Rotor shaft of a 400 W servo motor, up to 5,000 rpm. Datum: mounting face z = 0, z rearward.

- Output: 14 h6, reaching to z = -30, for a DIN 6885 key 5 x 5 x 20. Loads: 3.82 N m, 245 N across at z = -25, 74 N along it both ways.
- Cover: 16.2 hole from z = -2.3 to 0.
- Front bearing 15 x 35 x 11, from z = 3 to 14, takes the thrust.
- Rear bearing 12 x 28 x 8, from z = 82.4, is pushed forward with 48 N.
- Eight magnets, hollow to radius 10.25, lie between z = 23 and 73 with a 0.05 glue line; their flux returns through the shaft. A ring of 19 bore and 3 thick sits at each end of them.
- Encoder hub: 8 bore, from z = 93.5, drawn by an M3 screw toward the shaft's end at z = 100. Between them lies a gap shim, 4.05 bore, 7.9 outside and 0.5 thick, picked from 0.3 to 0.7 for each motor.
- 60,000 a year.

C45 carries both load and flux, so one turned bar, 130 long, does for shaft and magnet core. Diameters rise from both ends to the 20.4 core, through 14, 15 and 18.95 in front and 8, 12, 15 and 18.95 behind, so every ring slides on from its own end.

Thrust one way goes through the shoulder at z = 14. The other way it goes through a circlip in a groove of 14.3. Bending is highest in the run-out behind the front bearing, 14.6 across, where the rear bearing's 105 N acts 73.9 away: 105 x 73.9 / 306 = 25 MPa, low even with its notch.

The output, both bearing seats and the encoder stub are ground between centres, with run-outs 0.2 deep at the bearing shoulders. The rear centre is the 3.8 mouth of the M3 thread, so it needs no room of its own. The keyway is milled 3.05 deep, open at the tip, and ends 7.5 before the mounting face.

CAD program (build123d, mm):

```python
"""Shaft."""

import math
from build123d import *

LEAD_IN = 0.4
PITCH = {2: 0.4, 2.5: 0.45, 3: 0.5, 4: 0.7}
PLATE_T = 3
FRONT_BEARING, FRONT_BEARING_AT = (15, 35, 11), PLATE_T
REAR_BEARING, REAR_BEARING_AT = (12, 28, 8), 82.4
SHOULDER_AT = FRONT_BEARING_AT + FRONT_BEARING[2]
SLIDE_PLAY = 0.02
CIRCLIP_GROOVE = 14.3
CIRCLIP_SLOT = 1.1
SHAFT_D, SHAFT_OUT, SHAFT_STEP_AT = 14, 30, -3.4
KEY_W = 5
KEY_DEPTH = 3.05
KEY_L = 22.5
CENTRE_D, CENTRE_CONE, CENTRE_DEPTH = 1.6, 3, 4
RING_BORE, CORE_D, REAR_COLLAR_D = 19, 20.4, 15
BOND = 0.05  # glue line
COLLAR_D = RING_BORE - BOND
STUB_D, STUB_AT, SHAFT_END = 8, 92, 100  # carries the encoder hub
STUB_THREAD = 7
STUB_CONE = 3.8  # the rear grinding centre, 60 degrees, at the thread's mouth and inside the gap shim's bore
UNDERCUT_W, UNDERCUT = 1.5, 0.2  # run-out for the grinding wheel
BEARING_GRIP = 0.01
STACK_AT, SHEET, SHEETS = 24, 0.5, 96
STACK = SHEET * SHEETS
CORE_AT, CORE_L = STACK_AT - 1, STACK + 2
BALANCE_T = 3


def lean(depth, angle):
    """How far a face with this draft moves over this depth."""
    return depth * math.tan(math.radians(angle))


def half_section(*points):
    """A closed outline of (radius, z), to be revolved about z."""
    with BuildSketch(Plane.XZ) as section:
        with BuildLine():
            Polyline(*points, close=True)
        make_face()
    return section.sketch


def tapped_hole(d, thread):
    """The room of a blind tapped hole that runs from z = 0 down."""
    core, deep = (d - PITCH[d]) / 2, thread + 2 * PITCH[d]
    with BuildPart() as hole:
        revolve(half_section((0, 1), (d / 2, 1), (d / 2, -thread), (core, -thread), (core, -deep), (0, -deep - lean(core, 20))), Axis.Z)
    return hole.part


def shaft_outline():
    """(radius, z) from the tip to the rear end."""
    tip, r, front, rear = -SHAFT_OUT, SHAFT_D / 2, (FRONT_BEARING[0] + BEARING_GRIP) / 2, (REAR_BEARING[0] + BEARING_GRIP) / 2
    slot, shoulder, stub = FRONT_BEARING_AT - CIRCLIP_SLOT, SHOULDER_AT, (STUB_D - SLIDE_PLAY) / 2
    collar, core, core_end = COLLAR_D / 2, CORE_D / 2, CORE_AT + CORE_L
    collar_end = core_end + BALANCE_T + 1
    return [(r - 0.5, tip), (r, tip + 0.5), (r, SHAFT_STEP_AT), (front, SHAFT_STEP_AT + 0.5),
            (front, slot), (CIRCLIP_GROOVE / 2, slot), (CIRCLIP_GROOVE / 2, FRONT_BEARING_AT), (front, FRONT_BEARING_AT),
            (front, shoulder - UNDERCUT_W), (front - UNDERCUT, shoulder - UNDERCUT_W), (front - UNDERCUT, shoulder),
            (collar - LEAD_IN, shoulder), (collar, shoulder + LEAD_IN), (collar, CORE_AT), (core, CORE_AT), (core, core_end), (collar, core_end),
            (collar, collar_end - LEAD_IN), (collar - LEAD_IN, collar_end), (REAR_COLLAR_D / 2, collar_end + 2), (REAR_COLLAR_D / 2, REAR_BEARING_AT),
            (rear - UNDERCUT, REAR_BEARING_AT), (rear - UNDERCUT, REAR_BEARING_AT + UNDERCUT_W), (rear, REAR_BEARING_AT + UNDERCUT_W),
            (rear, STUB_AT - LEAD_IN), (rear - LEAD_IN, STUB_AT), (stub, STUB_AT), (stub, SHAFT_END - LEAD_IN), (stub - LEAD_IN, SHAFT_END)]


tip = -SHAFT_OUT
with BuildPart() as shaft:
    revolve(half_section((0, tip), *shaft_outline(), (0, SHAFT_END)), Axis.Z)
    revolve(half_section((0, tip), (CENTRE_CONE / 2, tip), (CENTRE_D / 2, tip + lean(CENTRE_CONE - CENTRE_D, 60) / 2), (CENTRE_D / 2, tip + CENTRE_DEPTH),
                         (0, tip + CENTRE_DEPTH + lean(CENTRE_D / 2, 20))), Axis.Z, mode=Mode.SUBTRACT)
    with Locations((0, 0, SHAFT_END)):
        add(tapped_hole(3, STUB_THREAD), mode=Mode.SUBTRACT)
    revolve(half_section((0, SHAFT_END), (STUB_CONE / 2, SHAFT_END), (0, SHAFT_END - lean(STUB_CONE / 2, 60))), Axis.Z, mode=Mode.SUBTRACT)
    with BuildSketch(Plane.XZ.offset(-SHAFT_D / 2)):
        with Locations((0, tip)):
            SlotOverall(2 * KEY_L, KEY_W, rotation=90)
    extrude(amount=KEY_DEPTH, mode=Mode.SUBTRACT)

result = shaft.part
```
